To show and limit the position of a 12 kV disconnector, a nut travels along its M16 x 2 steel crank shaft, 64 mm to either side of the isolated position; 200 are needed a year, for indoor air. It carries an upright pin, 8 mm across and 60 mm long, whose top stands 73 mm above the shaft's axis: the pin runs in a fixed slot 60 mm above the axis, which keeps the nut from turning, and moves a lever 50 mm above it. Below the shaft, 11 to 17 mm under the axis, lies a steel stop plate with a lane 40 mm wide; slid 36 mm to either side, it puts a step 12.3 mm beyond the isolated position in the nut's way, and the hand crank then drives the nut against it with about 3 kN, an estimate still to be tested.

The nut rubs on a steel thread and hits a steel stop, so I make it of bronze CuSn12. A plain block, 28 mm wide, 45 mm high and 24 mm long, does the whole job; at 200 a year it is sawn from flat bar, then tapped and reamed.

Its underside lies 17 mm below the axis, level with the stop plate's, so its foot meets the steps over their full 6 mm: 3,000 N / (28 x 6 mm²) = 18 MPa. The 28 mm width leaves 6 mm on each side in the open lane. The 24 mm length stops the nut 0.3 mm past isolated, from either direction, and gives the thread twelve turns.

The top stands 28 mm above the axis. That gives the pin a reamed seat 15 mm deep, and the drill's point still ends 2 mm above the thread.

The part in build123d (millimetres):

```python
"""Traveller. The crank shaft's axis is z, and y points up, so FRONT is down here."""

from functools import cache
from build123d import *

FRONT = (0, -1, 0)
CUT = Mode.SUBTRACT
DOWEL_GRIP = 0.03  # a hole that holds a dowel is reamed so much under its size
DRILL_POINT = 0.3  # the height of a 118 degree point, in diameters
SWITCH_Z = 1630
CRANK_D = 16
STOP_Z = SWITCH_Z - 17


def block(x0, x1, y0, y1, z0, z1, mode=Mode.ADD):
    with Locations(((x0 + x1) / 2, (y0 + y1) / 2, (z0 + z1) / 2)):
        Box(abs(x1 - x0), abs(y1 - y0), abs(z1 - z0), mode=mode)


def prism(sketch, z0, z1, plane=Plane.XY, mode=Mode.ADD):
    """A sketch extruded from z0 to z1 along the plane's normal."""
    extrude(plane.offset(z0) * sketch, amount=z1 - z0, dir=plane.z_dir, mode=mode)


def circles(d, points=((0, 0),)):
    with BuildSketch() as sketch:
        with Locations(*points):
            Circle(d / 2)
    return sketch.sketch


def outline(*corners):
    """A polygon of (u, v), or (u, v, radius) where the corner is round."""
    with BuildSketch() as sketch:
        with BuildLine():
            Polyline(*[c[:2] for c in corners], close=True)
        make_face()
        for u, v, radius in (c for c in corners if any(c[2:])):
            fillet(sketch.vertices().sort_by_distance((u, v, 0))[0], radius)
    return sketch.sketch


def holes(d, z0, z1, points=((0, 0),), plane=Plane.XY):
    prism(circles(d, points), z0, z1, plane, CUT)


def blind_hole(at, way, *lengths):
    """Drilled from a point along a way: (diameter, depth) for each step, and the drill's point under the last."""
    corners, depth = [(0, 0)], 0
    for d, end in lengths:
        corners, depth = corners + [(d / 2, depth), (d / 2, end)], end
    section = Plane(at, z_dir=way).location * (Plane.XZ * outline(*corners, (0, depth + DRILL_POINT * d)))
    revolve(section, Axis(at, way), mode=CUT)


def dowel_seat(d, depth, at, way):
    """Reamed so deep; the drill goes a little further."""
    blind_hole(at, way, (d - DOWEL_GRIP, depth), (d - 0.2, depth + 0.5))


TRAVELLER_W = 28
TRAVELLER_L = 24
TRAVELLER_TOP = 28
TRAVELLER_PIN_Z = 13


@cache
def make_traveller():
    with BuildPart() as traveller:
        block(-TRAVELLER_W / 2, TRAVELLER_W / 2, STOP_Z - SWITCH_Z, TRAVELLER_TOP, -TRAVELLER_L / 2, TRAVELLER_L / 2)
        holes(CRANK_D, -TRAVELLER_L / 2, TRAVELLER_L / 2)
        dowel_seat(8, TRAVELLER_TOP - TRAVELLER_PIN_Z, (0, TRAVELLER_TOP, 0), FRONT)
    return traveller.part


result = make_traveller()
```
